The frame that nods a robot's eyes swings ±30° on two fixed steel pins, 3 mm across, and needs a bearing on each. Its printed nylon barrels have 4.2 mm bores, 4 mm long; each starts 0.3 mm away from the flat side of the nylon post that holds the pins, and both bearings must line up although the printed bores may not. On the same line, 15.9 mm beyond each barrel's outer end, the frame carries an eye's bearing, which blocks the way for anything longer. If both eyes jam, a bearing takes about 110 N across the pin for half a second, and in use far less; twenty are needed a year, greased at assembly.

A printed bore is too rough and too uncertain in size for a joint whose play shows in the gaze. I line it with brass tube, turned to length and reamed to 3.04 mm, a slip fit on the pin.

Alignment decides the outside. Pressed in, the bushes would follow whatever angle the print has. At 4.0 mm they stand loose in the 4.2 mm bores, with 0.1 mm of room all round, so both can be bonded in line. One rod through both would be at least 22.6 mm long and could not be drawn out again past the eyes' bearings. Two 12 mm pins line them up instead: each is pushed through its bush from the outer end into one straight reamed hole, in a metal block 14 mm wide and 8 mm deep that stands between the barrels in place of the post. The wall is then 0.48 mm, and the barrel backs it.

The length is 4.2 mm, so that flush with the barrel's outer end the bush stands 0.2 mm out toward the post. Brass then takes the side thrust in place of the print, with 0.1 mm of play.

In a jam the pressure is 110 / (3 × 4.2) = 8.7 MPa, which greased brass bears easily on a slow swing.

The part in CadQuery (millimetres):

```python
"""Cradle bush."""

import cadquery as cq

SLIP = 0.04
CRADLE_BUSH = (3 + SLIP, 4, 4.2)


def make_ring(inside, outside, length):
    return cq.Workplane("XY").circle(outside / 2).circle(inside / 2).extrude(length)


result = make_ring(*CRADLE_BUSH)
```
